A breaker is held closed by a latch that rests on a small turning shaft. Turning this shaft clockwise by 20° must let the latch past. Depths count forward from the rear plate's inner face; angles are anticlockwise, seen from the front, in the latched state.

- Bearings: 12 mm PTFE-lined plain bushes in two 5 mm plates, 90 mm apart, with 1 mm flanges inside.
- Latch: 12 mm thick, depths 20 to 32; tip radius 58 mm about an axis 58.5 mm away at 202°. It presses with 350 N.
- Two coil pins with 2.5 mm round tips push at 34 mm radius, depth 76.5, one at 100° and one at 280°, with at least 24 N each.
- An 8 mm finger from the hand lever, ending at depth 58.5, pushes 20 mm out at 280°.
- A 5 mm pin for the return spring enters from the front, 20 mm out at 280°. The spring pulls with 5 N in the latched state.
- 1,200 a year; 10,000 trips.

The latch rests on a 16 mm round body, cut away to its axis from depth 18 to 34, which leaves 2 mm beside the latch. The notch faces 222°. After 20° it faces the latch's axis squarely, and the tip passes 0.5 mm clear of its floor.

At a friction of 0.15 the latch resists with 0.15 x 350 N x 8 mm = 0.42 N m. The lined bushes, at 0.1, add 0.1 x 350 N x 6 mm = 0.21 N m, and the return spring at most 5 N x 20 mm = 0.1 N m. That makes 0.73 N m. One coil gives 24 N x 34 mm = 0.82 N m, which is enough, with about a tenth to spare.

The coils need an arm on each side. A separate lever would need a hub and a cross pin, and its play would eat into the 20°. So shaft and arms are one investment casting in 42CrMo4, a steel that can be hardened for the latch's edge. The arms are 8 mm thick and span depths 54 to 80, so coils and finger all meet them. They grow from an 18 mm hub with 1.5 mm fillets. The notch, the 16 mm body and the journals are machined afterwards, because they set the release point, and so is the pin hole.

CAD program (FreeCAD, mm):

```python
"""Trip half-shaft. It is cast in one with the arms on which the coils and the hand lever's finger push."""

import math
import FreeCAD as App
import Part
from FreeCAD import Vector

ZERO = Vector(0, 0, 0)
ABOVE = Vector(0, 0, 1)


def polar(radius, angle):
    return Vector(radius * math.cos(math.radians(angle)), radius * math.sin(math.radians(angle)), 0)


RUN = 0.04
PLATE_T = 5
PLATE_GAP = 90
HOOK_PIN = 5
SPINDLE_D = 12
LINK_DEPTH = 26
LATCH_SET = 22
HALF_D = 16
HALF_SWING = 20
CENTRE = 3
LINER = 1
TRIP_REST = 280
RELEASE_DEPTH = 54
RELEASE_WIDE = 26
RELEASE_T = 8
RELEASE_HOOK = 20
RELEASE_PIN, TRIP_HUB = RELEASE_DEPTH + RELEASE_WIDE / 2, (18, 44)  # the hub's diameter, and the depth at which it begins
TRIP_NOTCH = ((LINK_DEPTH - 8, LINK_DEPTH + 8), LATCH_SET + 180 + HALF_SWING)  # depths, and the way in which its floor looks
COIL_ARM = 34


def spindle(notch):
    journal, body = (SPINDLE_D - RUN) / 2, (HALF_D - RUN) / 2
    half = [(0, CENTRE / 2 - PLATE_T), (CENTRE / 2, -PLATE_T), (journal - 1, -PLATE_T), (journal, 1 - PLATE_T), (journal, LINER + 0.2), (body, LINER + 0.2)]
    points = [Vector(r, 0, z) for r, z in half + [(r, PLATE_GAP - z) for r, z in half[::-1]]]
    part = Part.Face(Part.makePolygon(points + points[:1])).revolve(ZERO, ABOVE, 360)
    shoulders = [e for e in part.Edges
                 if isinstance(e.Curve, Part.Circle)
                 and abs(e.Curve.Radius - journal) < 0.01
                 and LINER < e.CenterOfMass.z < PLATE_GAP - LINER]
    part = part.makeFillet(0.6, shoulders)

    (low, high), angle = notch
    gap = Part.makeBox(HALF_D, 2 * HALF_D, high - low, Vector(0, -HALF_D, low))
    floor = [e for e in gap.Edges if abs(e.Length - 2 * HALF_D) < 0.01 and e.CenterOfMass.x < 0.01]
    gap = gap.makeFillet(1, floor)
    return part.cut(gap.rotated(ZERO, ABOVE, angle))


def release_arms():
    wide = 2 * COIL_ARM + 14
    arms = Part.makeBox(wide, RELEASE_T, RELEASE_WIDE, Vector(-wide / 2, -RELEASE_T / 2, RELEASE_DEPTH))
    arms = arms.makeFillet(2, [e for e in arms.Edges if abs(e.Length - RELEASE_WIDE) < 0.01])
    return arms.rotated(ZERO, ABOVE, TRIP_REST)


core = spindle(TRIP_NOTCH)
start, end = TRIP_HUB[1], PLATE_GAP - LINER - 0.2
hub = Part.makeCylinder(TRIP_HUB[0] / 2, end - start, Vector(0, 0, start))
part = core.fuse(hub).fuse(release_arms()).removeSplitter()

roots = [e for e in part.Edges
         if all(abs(math.hypot(v.X, v.Y) - TRIP_HUB[0] / 2) < 0.01
                and abs(v.Z - RELEASE_PIN) < RELEASE_WIDE / 2 + 0.01 for v in e.Vertexes)]
part = part.makeFillet(1.5, roots)

hook = polar(RELEASE_HOOK, TRIP_REST) + Vector(0, 0, RELEASE_DEPTH - 1)
part = part.cut(Part.makeCylinder(HOOK_PIN / 2, RELEASE_WIDE + 2, hook))

result = part
Part.show(result)
```
